Up to eight loose wires pass through the middle of a robot joint, inside a motor shaft that spins at up to 3,030 rpm. We need the part that keeps them off it. It turns with the joint's output, up to 360° either way, while the wires twist inside; they need a 14 mm passage.

Measure from the output flange's outer face, z 0, inward:

- flange bore Ø17, z 0 to 3.2
- motor shaft bore Ø18, z 4 to 101.8
- ball bearing, bore Ø17, z 102 to 106, which steadies the inner end
- magnetic encoder ring, bore Ø17, z 112.9 to 117, whose M2 set screw points inward at z 115.3 and must always find the same angle and height
- wire holder, fixed to the housing, from z 118.6, whose Ø8.2 hole keeps the wires near the axis

Up to 5 mm may stand out below z 0. The only torque is bearing drag. The joint is greased and sealed. 6,000 a year.

The wires need Ø14 and the flange, bearing and encoder ring offer Ø17, so the wall is 1.5 mm. That leaves 0.5 mm all round to the spinning shaft. With only bearing drag to carry, strength does not matter. Aluminium 6061-T6 is light, turns well and does not disturb the encoder's magnetic field.

The outside is Ø16.98, which slides through the bearing and the ring. This fit with its 0.02 mm of play can't hold the bearing's inner ring by itself, as almost no load grips it there: the drag can turn it on the tube and wear the aluminium. So retaining compound fills that play and bonds the inner ring to the tube. It is spread thinly in the bearing's bore just before the tube goes in, since the flange would scrape it off the tube. What the tube pushes out at the inner end is wiped away before the encoder ring goes on. At the outer end a foot Ø20 and 1.5 mm thick stops against the flange, where it is bonded. The flange grips only 3.2 mm of length, too little to align a tube of 118.5 mm, so the bearing at the far end holds it true while the bond sets.

The foot's mouth has a 1.4 mm radius, because the twisting wires rub there. The inner mouth needs only a 0.3 mm chamfer, as the wire holder keeps the wires off its edge. A flat-bottomed spot, Ø2.1 and 0.4 mm deep, takes the set screw's tip and so fixes both the ring's angle and its height.

CAD program (OpenSCAD, mm):

```openscad
// Large wire tube. The output flange's outer face, z 0 in the brief, lies at z -74 here.

$fn = 96;

out = 69;
tube_r = 8.5;
spigot = 5;
tube_top = 43;
tube_wall = 1.5;
magnet_screw_z = 41.3;
magnet_spot = 2.1;
magnet_spot_depth = 0.4;
push = 0.01;  // on the radius; under the bearing's inner ring, retaining compound fills it

foot = 1.5;  // the foot's height, and its step out from the tube
foot_round = 1.4;
chamfer = 0.3;

// A place whose z points away from the axis.
module radial(r, angle, z) {
    rotate([0, 0, angle]) translate([r, 0, z]) rotate([0, 90, 0]) children();
}

// Turns with the output, carries its encoder ring and keeps the wires off the motor shaft. Its foot is bonded while the bearing at its head holds it true.
module wire_tube_profile() {
    seat = -out - spigot;
    bore_r = tube_r - tube_wall;
    foot_r = tube_r + foot;
    outer_r = tube_r - push;
    steps = 24;

    polygon(concat(
        [for (i = [0 : steps])
            let (a = 180 + 90 * i / steps)
            [bore_r + foot_round + foot_round * cos(a), seat - foot + foot_round + foot_round * sin(a)]],
        [
            [foot_r - chamfer, seat - foot],
            [foot_r, seat - foot + chamfer],
            [foot_r, seat],
            [outer_r, seat],
            [outer_r, tube_top - chamfer],
            [outer_r - chamfer, tube_top],
            [bore_r + chamfer, tube_top],
            [bore_r, tube_top - chamfer]
        ]
    ));
}

difference() {
    rotate_extrude() wire_tube_profile();

    // The set screw's tip stands in it, which fixes the magnet ring's angle and air gap.
    radial(tube_r - magnet_spot_depth, 180, magnet_screw_z)
        cylinder(d = magnet_spot, h = tube_wall);
}
```
